This part seals the flat lid of a plastic etchant tank, which is opened for service.
- The tank's rim is flat, 280 x 350 mm outside, with walls 12 mm thick.
- The lid is 290 x 360 mm. Its middle hangs into the tank as a block of about 254 x 324 mm, from which condensate drips.
- Ten M5 plastic screws go through the seal into the middle of the walls: on each long side at mid-length and 140 mm either way, on each short side 60 mm either way from the middle. Each pulls with only about 130 N.
- Lid and rim are PP plates, flat to a few tenths of a millimetre. The gap left between them is 4 mm.
- Vapour of dilute HF and HCl at up to 60 °C; the tank is vented, so there is hardly any pressure.
- 80 a year.

The screws are weak and the plates not quite flat, so the seal must be soft. I use closed-cell FKM sponge, which withstands both acids. It is 5 mm thick and squeezed by a fifth, to 4 mm.

Ten screws give 1,300 N on 13,100 mm² of rim, or 0.1 MPa. Solid rubber with a modulus of 5 MPa would need ten times that for the same squeeze, more than these screws can give.

The frame is 16 mm wide. Its inner edge lies 1 mm behind the walls' inner faces, so condensate that drips from the lid's middle falls clear of it. Outside it ends flush with the lid. The ten holes of 5.5 mm lie within the frame, which also keeps it in place while the lid goes on.

At 80 a year it is cut from sheet by water jet, without the cost of a die. It must not be cut by laser: the heat breaks FKM down into toxic fumes, hydrogen fluoride among them.

The part in CadQuery (millimetres):

```python
"""Lid gasket. It lies back from the walls, behind the lid's spigot, and 130 N on each screw squeeze it by a fifth."""

import cadquery as cq

SHEET = 12
TANK_W = 280
TANK_D = 350
GASKET_FREE = 5
LID_LAP = 5
GASKET_SETBACK = 1
LID_END_SCREWS, LID_SIDE_SCREWS = (-60, 60), (-140, 0, 140)
LID_SCREWS = [(x, y * (TANK_D - SHEET) / 2) for x in LID_END_SCREWS for y in (-1, 1)] + [(x * (TANK_W - SHEET) / 2, y) for x in (-1, 1) for y in LID_SIDE_SCREWS]


def slab(width, height, thickness, radius):
    return (
        cq.Workplane("XY")
        .rect(width, height)
        .extrude(thickness)
        .edges("|Z")
        .fillet(radius)
    )


outline = slab(TANK_W + 2 * LID_LAP, TANK_D + 2 * LID_LAP, GASKET_FREE, 5)
opening = slab(TANK_W - 2 * (SHEET - GASKET_SETBACK), TANK_D - 2 * (SHEET - GASKET_SETBACK), GASKET_FREE, 3)
screw_holes = cq.Workplane("XY").pushPoints(LID_SCREWS).circle(5.5 / 2).extrude(GASKET_FREE)

result = outline.cut(opening).cut(screw_holes)
```
